The two-blade tail rotor of an unmanned helicopter turns at 4,925 rpm and must give 143 N in hover and 194 N at most, from both blades together. Distances count from the rotor shaft: each blade sits in a fork whose slot is 7.5 mm wide and 30 mm across, with its floor at 106 and its end at 135, and an 8 mm bolt passes at 121; nothing may reach beyond 310. It meets rain, dust and -20 to 45 °C, and field crews replace it with hand tools. The workshop needs 40 blades a year.

A constant section can be extruded, so the blade has no twist and is cut from 6063 bar. The tip is at 304 mm, and the rear corner turns at 308 mm. With a 65 mm chord the mean lift coefficient in hover is about 0.78 at 15 °C, and 0.86 at 45 °C, where the air is a tenth thinner. At 194 N it is 1.05 at 15 °C and 1.16 at 45 °C. The latter is at the edge of stall, which is the weak spot of this size. A tip at 295 mm would just do at 15 °C, but at 45 °C 194 N would take 1.28, past the stall, and the blade would give only about 176 N.

The section is a symmetrical 12% aerofoil. With its trailing edge thickened to 1.5 mm it would be 8.2 mm thick, but flats cut it to 7.6. The root's faces are skimmed to 7.4 as far out as 137 mm, which leaves 0.1 mm in the fork's slot. Extruded bar of this thickness scatters by about 0.2 mm either way, so a root straight from a 7.4 mm bar might not go in.

The blade weighs about 0.15 kg and pulls with 0.15 x 0.21 x 516² = 8.4 kN. On an 8 mm bolt and 7.4 mm of metal that is 142 MPa. So the section is solid around the bolt, and only the part behind it is hollow, with walls of 1.3 to 1.4 mm. This saves mass and brings the centre of mass forward.

The root is milled to a taper, down to 27 mm wide at its inner end. The hollow stays open at its ends, which costs a little power but lets water out.

The model, in CadQuery:

```python
"""Tail blade."""

import cadquery as cq

TAIL_D = 608
TAIL_CHORD = 65
TAIL_BOLT = 121
TAIL_BOLT_D = 8
TAIL_ROOT = 108


def half_thick(share, chord, most):
    """NACA 0012, with a land at the trailing edge and flats where it is thicker than most."""
    return min(most / 2, 0.6 * chord * (0.2969 * share**0.5 - 0.126 * share - 0.3516 * share**2 + 0.2843 * share**3 - 0.1015 * share**4) + 0.65 * share)


def aerofoil(chord, most):
    """The outline as (toward the leading edge, up) about the quarter chord."""
    upper = [(chord * (0.25 - s), half_thick(s, chord, most)) for s in (0.002, 0.008, 0.018, 0.035, 0.06, 0.09, 0.125, 0.165, 0.19, 0.45, 0.52, 0.6, 0.7, 0.8, 0.9, 1)]
    return upper[::-1] + [(chord / 4, 0)] + [(u, -v) for u, v in upper]


def cell(chord, most, start, end, skin_t):
    upper = [(chord * (0.25 - s), half_thick(s, chord, most) - skin_t) for s in (start + (end - start) * k / 3 for k in range(4))]
    return upper[::-1] + [(u, -v) for u, v in upper]


TAIL_BLADE_T, TAIL_BAR_T = 7.4, 7.6  # at the skimmed root, and as extruded
TAIL_TAPER = [(TAIL_ROOT, -15), (165, -0.75 * TAIL_CHORD - 1), (TAIL_D / 2 + 1, -0.75 * TAIL_CHORD - 1), (TAIL_D / 2 + 1, TAIL_CHORD / 4 + 1), (140, TAIL_CHORD / 4 + 1), (TAIL_ROOT, 12)]  # its plan, narrowing into the fork
TAIL_SKIM = [(TAIL_ROOT - 1, -40), (137, -40), (137, 20), (TAIL_ROOT - 1, 20)]  # where both faces are skimmed to enter the fork's slot

blade = (
    cq.Workplane("YZ", origin=(TAIL_ROOT, 0, 0))
    .polyline(aerofoil(TAIL_CHORD, TAIL_BAR_T)).close()
    .polyline(cell(TAIL_CHORD, TAIL_BLADE_T, 0.42, 0.72, 1.3)).close()
    .extrude(TAIL_D / 2 - TAIL_ROOT)
)

bolt_hole = cq.Workplane("XY", origin=(TAIL_BOLT, 0, 0)).circle(TAIL_BOLT_D / 2).extrude(TAIL_BLADE_T, both=True)
blade = blade.cut(bolt_hole)

plan = cq.Workplane("XY").polyline(TAIL_TAPER).close().extrude(TAIL_BLADE_T, both=True)
blade = blade.intersect(plan)

for z in (-TAIL_BLADE_T / 2 - 1, TAIL_BLADE_T / 2):
    blade = blade.cut(cq.Workplane("XY", origin=(0, 0, z)).polyline(TAIL_SKIM).close().extrude(1))

result = blade
```
